When the pump stops, leaves and grit in a pool cleaner's debris bag must not fall back down the inlet. Design the closure inside the bag. It may not hinder the upward flow, catch twigs, or need any setting by the owner.

Heights count from a ledge in the bag's round plastic collar. Above the ledge the collar's bore is 35.0 in radius, opening to 35.3 at its top, 27.8 high. A plastic ring, 14 high and 34.25 in outer radius, is cemented in there and can clamp the closure's foot. The mesh bag is sewn to the closure just above the collar and hangs on it. It is about 80 wide inside, and its top is 395 above the ledge. From front to rear it is about 205 long inside: 41 before the collar's axis and the rest behind it, where it narrows toward its rear seam.

The bag holds 0.5 kg of wet debris. Pool water, sun; 20,000 a year.

A flap would need a hinge and would stand in the way of twigs. A loose cloth tube needs neither: the flow holds it open at full bore, and without flow it falls over and shuts.

The tube has a 35 mm radius, to match the collar, and is 233 mm long. About 205 mm of that stands free above the collar, nearly three diameters, so it has length to fold over and still ends well below the bag's top.

I use the 0.4 mm polyester mesh of a filter bag. Cement passes through the mesh and bonds ring and collar together, so the clamped foot can also carry the bag that is sewn to it. The piece is a plain rectangle, cut with a steel-rule die and closed with a seam that laps 10 mm. At the lap the cloth is 0.8 mm thick, about what the gap between ring and collar takes.

The part in build123d (millimetres):

```python
"""Sock. A cloth tube with a lapped seam, which falls shut when the flow stops.
z counts from the floor under the cleaner; the collar's ledge, on which the tube's foot stands, is at 197.2."""

import math
from build123d import *

AXLE_Z = 97.5
NECK_TOP = 97.5
CLOTH = 0.4
SOCK_R = 35
SOCK_TOP = 430
SEAM_LAP = 10  # of the sock's seam


def outline(points, plane=Plane.XY):
    """A face through points (u, v) or (u, v, corner radius)."""
    with BuildSketch() as sketch:
        with BuildLine():
            Polyline([p[:2] for p in points], close=True)
        make_face()
        for u, v, radius in (p for p in points if len(p) == 3):
            fillet(sketch.vertices().sort_by_distance((u, v, 0))[0], radius)
    return plane * sketch.face()


COLLAR_SHELF = AXLE_Z + NECK_TOP
SOCK_STEP = CLOTH / 2 + 0.02  # its second half is rolled so much tighter, to pass inside the first
SOCK_HALVES = [(SOCK_R, 0, 180), (SOCK_R - SOCK_STEP, SOCK_STEP, 180 + math.degrees(SEAM_LAP / SOCK_R))]  # radius, its centre's y, angle

foot = COLLAR_SHELF + 2.2
with BuildPart() as sock:
    for k, (r, y, angle) in enumerate(SOCK_HALVES):
        wall = outline([(r - CLOTH, foot), (r, foot), (r, SOCK_TOP), (r - CLOTH, SOCK_TOP)], Plane.XZ)
        add(Solid.revolve(wall, angle, Axis.Z).moved(Location((0, y, 0), (0, 0, 180 * k - 90))))

result = sock.part
```
